- Turns the horn of a small servo and the position sensor beneath it. Heights in mm from the servo's base.
- Driving pinion, 5.42 away: 7 teeth, module 0.4, 20 degrees, shift +0.25, height 17.05 to 20.40; ratio 20:7.
- Sensor shaft: 1.2 brass, tip at 19.9, flat 0.4 from its axis above 17.9, facing the stop peg at mid-travel. It must turn without slack.
- Thrust face below: 17.17.
- Cover: bearing bore 4.0 from 20.95 to 22.4, collar 5.3 across, ceiling at 21.3.
- Fixed stop peg: 50 degrees wide, radius 2.0 to 3.4, underside at 20.3. Travel ±90 degrees, stopping just beyond.
- Horn: 3.9 spline, 20 teeth, 1.7 self-tapping screw, seated above 22.4; top below 28.
- 0.08 N m at worst.
- 500,000 a year.

Wheel, stop, journal and spline share one acetal moulding, so no joint between them can slip. The 20-tooth wheel takes 0.08 N m / 4 mm = 20 N on a 3.0 mm face, about 45 MPa against a yield of about 70.

The journal is 3.97 mm. The 3.9 mm spline is smaller, so the cover drops over it. The spline stands 2.7 mm proud, with a 1.45 mm pilot for the horn screw.

A 120-degree lug meets the peg 95 degrees each way. It runs under the collar with 0.05 mm of float, so it also stops the gear lifting out, and it rises outside the collar for more contact area.

The lower bore grips the sensor shaft by 0.03 mm over 2.7 mm, first on the round and then on the flat, and its floor stops the shaft. A ring cored out under the wheel thins the thick hub. One gate is sunk in a well.

The part in build123d (millimetres):

```python
"""Output gear at mid-travel. z = 0 is the wheel's underside, 17.2 above the servo's base; the stop peg lies toward +x."""

import math
from build123d import *

HEIGHT = 25.1
WALL = 1.1
DRAFT = 0.5
TURRET_TOP = 22.4
PLAY = 0.1  # between moulded faces that locate nothing
DECK_TOP = 13.2
LEAD_IN = 0.3
COARSE = 0.4
OUTPUT_TEETH = 20
PRESSURE_ANGLE, ADDENDUM, DEDENDUM = 20, 0.95, 1.1  # stub teeth, in modules
ROOT_RISE = 0.55  # in modules: a wheel's round root rises at least so far, and blends into the flank
ROOT_CORNER = 0.3  # in modules: radius in the corners of flat roots; this gear's roots are round
LAST_SHIFT = 0.25
THINNING = 0.01
FIRST_FACE, SECOND_FACE, THIRD_FACE, OUTPUT_FACE = 0.8, 0.8, 1.8, 3
WHEEL_GAP = 0.15  # under each wheel
END_FLOAT = 0.05
FIRST_Z = DECK_TOP + WHEEL_GAP
SECOND_Z = FIRST_Z + FIRST_FACE + WHEEL_GAP
THIRD_Z = SECOND_Z + SECOND_FACE + WHEEL_GAP
OUTPUT_Z = THIRD_Z + THIRD_FACE + WHEEL_GAP
WELL_D = 1.1
WELL_DEPTH = 0.25
WELL_R = 2.8
GRIP = 0.03
SPLINE_D, SPLINE_ROOT, SPLINE_TEETH = 3.9, 3.55, 20
SPLINE_CHAMFER = 0.2
JOURNAL_D = 3.97
PILOT_D, PILOT_DEPTH = 1.45, 4
COLLAR_D, COLLAR_Z, STOP_R, STOP_ANGLE = 5.3, 20.95, 3.4, 50  # the peg bears 28 MPa at 0.08 N m
TRAVEL, OVERTRAVEL = 90, 5  # each way from the centre, and on to the stop
LUG_ANGLE = 360 - 2 * (TRAVEL + OVERTRAVEL) - STOP_ANGLE
CORE_R, CORE_W, CORE_DEPTH = 1.9, 1, 1.5  # ring cored out under the output wheel
HUB_ROUND, HUB_DEPTH = 0.7, 2.7  # its bore grips all round, first on the full shaft and then on the flat; the shaft's tip stops on its floor
POT_SHAFT_D, POT_FLAT = 1.2, 0.4  # the flat lies so far from the axis
FOOT = (Align.CENTER, Align.CENTER, Align.MIN)
HEAD = (Align.CENTER, Align.CENTER, Align.MAX)


def level(z):
    return Plane.XY.offset(z)


def polar(radius, degrees):
    return radius * math.cos(math.radians(degrees)), radius * math.sin(math.radians(degrees))


def lean(height, angle=DRAFT):
    return height * math.tan(math.radians(angle))


def sector(inner, outer, middle, angle):
    with BuildSketch() as plan:
        with BuildLine():
            a, b = middle - angle / 2, middle + angle / 2
            CenterArc((0, 0), outer, a, angle)
            CenterArc((0, 0), inner, a, angle)
            Line(polar(inner, a), polar(outer, a))
            Line(polar(inner, b), polar(outer, b))
        make_face()
    return plan.sketch


def teeth(module, count, shift, turn=0, flat_root=False):
    """Involute spur teeth with round or flat roots; the first is centred so many degrees from +x."""
    pitch, alpha = module * count / 2, math.radians(PRESSURE_ANGLE)
    base, root, tip = pitch * math.cos(alpha), pitch + module * (shift - DEDENDUM), pitch + module * (shift + ADDENDUM)
    foot = base if shift > 0 else max(base, root + ROOT_RISE * module)  # a pinion's flank works down to its base circle

    def half(radius):
        roll = math.acos(base / radius)
        thick = module * (math.pi / 2 + 2 * shift * math.tan(alpha)) - THINNING
        return math.degrees(thick / (2 * pitch) + math.tan(alpha) - alpha - math.tan(roll) + roll)

    flank = [(r, half(r)) for r in (foot, foot + 0.4 * (tip - foot), tip)]
    with BuildSketch() as gear:
        with BuildLine():
            for k in range(count):
                at, step = turn + 360 * k / count, 360 / count
                ThreePointArc([polar(r, at - a) for r, a in flank])
                Line(polar(tip, at - half(tip)), polar(tip, at + half(tip)))
                ThreePointArc([polar(r, at + a) for r, a in flank])
                start, end = at + half(foot), at + step - half(foot)
                if flat_root:
                    corner = root / math.cos(math.radians(end - start) / 2)
                    FilletPolyline(polar(foot, start), polar(corner, start), polar(corner, end), polar(foot, end), radius=ROOT_CORNER * module)
                else:
                    ThreePointArc(polar(foot, start), polar(root, at + step / 2), polar(foot, end))
        make_face()
    return gear.sketch


def gate_well():
    with BuildPart() as well:
        Cone(WELL_D / 2, WELL_D / 2 - lean(WELL_DEPTH, 20), WELL_DEPTH, align=FOOT)
    return well.part


def keyed(diameter, flat):
    """The section of the sensor shaft at its flat."""
    with BuildSketch() as section:
        Circle(diameter / 2)
        split(bisect_by=Plane.YZ.offset(flat), keep=Keep.BOTTOM)
    return section.sketch


top, spline_z, step = HEIGHT - OUTPUT_Z, TURRET_TOP - OUTPUT_Z, 360 / SPLINE_TEETH
with BuildPart() as gear:
    # spline, chamfered for the horn
    with BuildSketch(level(spline_z)):
        Polygon(*[polar(d / 2, (k + part) * step) for k in range(SPLINE_TEETH)
                  for d, part in ((SPLINE_D, -0.12), (SPLINE_D, 0.12), (SPLINE_ROOT, 0.42), (SPLINE_ROOT, 0.58))], align=None)
    extrude(amount=top - spline_z)
    with Locations((0, 0, top)):
        Cone(SPLINE_D / 2 - SPLINE_CHAMFER + top, SPLINE_D / 2 - SPLINE_CHAMFER, top, align=HEAD, mode=Mode.INTERSECT)
    # journal and wheel
    Cylinder(JOURNAL_D / 2, spline_z, align=FOOT)
    extrude(teeth(COARSE, OUTPUT_TEETH, -LAST_SHIFT, 180 / OUTPUT_TEETH), amount=OUTPUT_FACE)
    # lug whose two ends meet the cover's peg; it runs under the collar and rises outside it
    for inner, crown in ((CORE_R / 2, COLLAR_Z - END_FLOAT), (COLLAR_D / 2 + PLAY, TURRET_TOP - WALL - PLAY)):
        extrude(level(OUTPUT_FACE) * sector(inner, STOP_R, 180, LUG_ANGLE), amount=crown - OUTPUT_Z - OUTPUT_FACE, dir=(0, 0, 1))
    # cored underside, gate well, keyed bore and the horn screw's pilot
    with BuildSketch(Plane.XZ):
        with Locations((CORE_R, 0)):
            Trapezoid(CORE_W, CORE_DEPTH, 87, align=(Align.CENTER, Align.MIN))
    revolve(axis=Axis.Z, mode=Mode.SUBTRACT)
    with Locations((-WELL_R, 0)):
        add(gate_well(), mode=Mode.SUBTRACT)
    bore = (POT_SHAFT_D - GRIP) / 2
    extrude(keyed(2 * bore, POT_FLAT - GRIP / 2), amount=HUB_DEPTH, mode=Mode.SUBTRACT)
    Cylinder(bore, HUB_ROUND + PLAY, align=FOOT, mode=Mode.SUBTRACT)
    Cone(bore + LEAD_IN / 2, bore, LEAD_IN / 2, align=FOOT, mode=Mode.SUBTRACT)
    with Locations((0, 0, top)):
        CounterSinkHole(PILOT_D / 2, PILOT_D / 2 + LEAD_IN / 2, PILOT_DEPTH, 90)

result = gear.part
```
